Please design the upright that joins the lower and upper frame rails at each corner of a small wheeled robot. Both rails are 20 mm wide. The lower one's top face is your datum, and the upper one's underside is 108 mm above it. On the upright's axis the lower rail has a 5.5 mm hole, reached from below. The upper rail has a 6.2 mm slot facing down, with lips 1.6 mm thick, and a 3.5 mm key hole above.

An end piece of the deck also fixes to the upright's outward face, 95 mm above the datum, through a lug 5 mm thick with a 4.5 mm hole. Its height needs some adjustment. When someone lifts the robot by one end of the upper rails, each upright is pulled with 70 N. Dry use. We need 20 a year.

Slotted 20 mm aluminium profile, sawn to 108 mm, does all three jobs. It is as wide as the rails, so the faces line up. Its slot takes an M4 nut at any height, which gives the deck lug its adjustment without a drilled hole. And its 4.2 mm core is already the tapping size for M5.

Both ends are tapped M5, 18 mm deep. One screw comes up through the lower rail. The other stands in the top end with its head inside the upper rail's slot, and is tightened through the key hole. The lift's 70 N puts only 70 / (π × 5 × 10) = 0.45 MPa on 10 mm of thread. Tightening loads it far more: at 3 N m an M5 screw pulls with about 3000 / (0.2 × 5) = 3000 N, which makes 3000 / (π × 5 × 10) = 19 MPa. Profile in 6063-T6 shears at about 150 MPa, so no insert is needed.

The saw cut sets the frame's height and squareness, so all four are cut to one stop. A plain tube would need end plugs and a drilled fixing for the deck.

CAD program (build123d, mm):

```python
"""Post, drawn lying down: x is up, and x = 0 stands on the lower rail's top face.

PIVOT_Z, FLOOR_Z, TRAY_Z and RAIL_TOP are heights over the ground; TRAY_Z is the lower rail's top face.
"""

from build123d import *

PIVOT_Z = 178
BLOCK_H = 36
PROFILE, SLOT_W, SLOT_LIP, SLOT_ROOM, SLOT_DEPTH, CORE_D = 20, 6.2, 1.6, 12, 6.1, 4.2
RAIL_TOP = 308
FLOOR_Z = PIVOT_Z - BLOCK_H / 2
SUNK_D = 9  # counterbore for an M5 cap screw
TRAY_Z = FLOOR_Z + PROFILE
POST_L, POST_TAP = RAIL_TOP - PROFILE - TRAY_Z, 18
M5_CLEAR = 5.5
UP = (0, 0, 1)
EAST = (1, 0, 0)
WEST = (-1, 0, 0)
CUT = Mode.SUBTRACT


def outline(points, plane=Plane.XY):
    """A closed sketch through (x, y) corners; (x, y, r) is a rounded corner."""
    with BuildSketch(plane) as sketch:
        with BuildLine():
            Polyline([p[:2] for p in points], close=True)
        make_face()
        for x, y, r in (p for p in points if len(p) == 3):
            fillet(sketch.vertices().sort_by_distance((x, y, 0))[0], r)
    return sketch.sketch


def prism(points, plane, depth, mode=Mode.ADD, taper=0):
    extrude(outline(points, plane), amount=depth, dir=plane.z_dir, taper=taper, mode=mode)


def facing(at, way):
    return Location(Plane(at, z_dir=way))


def boss(d, places, length, way=UP, mode=Mode.ADD):
    with Locations(*[facing(at, way) for at in places]):
        Cylinder(d / 2, length, align=(Align.CENTER, Align.CENTER, Align.MIN), mode=mode)


def holes(d, places, depth, way=UP):
    boss(d, places, depth, way, CUT)


def profile_outline():
    """20 x 20 slotted profile, slot 6."""
    h, lip, floor = PROFILE / 2, PROFILE / 2 - SLOT_LIP, PROFILE / 2 - SLOT_DEPTH
    half = [(h, h - 1), (h, SLOT_W / 2), (lip, SLOT_W / 2), (lip, SLOT_ROOM / 2), (floor + 3.2, SLOT_ROOM / 2), (floor, SLOT_ROOM / 2 - 3.2)]
    side = [(x, -y) for x, y in half] + half[::-1]
    return [(x * c - y * s, x * s + y * c) for c, s in ((1, 0), (0, 1), (-1, 0), (0, -1)) for x, y in side]


start = 0
end = POST_L
through = ()
d = M5_CLEAR
sunk = False
tapped_ends = True

with BuildPart() as bar:
    prism(profile_outline(), Plane.YZ.offset(start), end - start)
    holes(CORE_D, [(start, 0, 0)], end - start, EAST)
    if through:
        holes(d, [(x, 0, -PROFILE / 2) for x in through], PROFILE)
    if sunk:
        holes(SUNK_D, [(x, 0, -PROFILE / 2) for x in through], SLOT_DEPTH)
    if tapped_ends:
        holes(5, [(start, 0, 0)], POST_TAP, EAST)
        holes(5, [(end, 0, 0)], POST_TAP, WEST)

result = bar.part
```
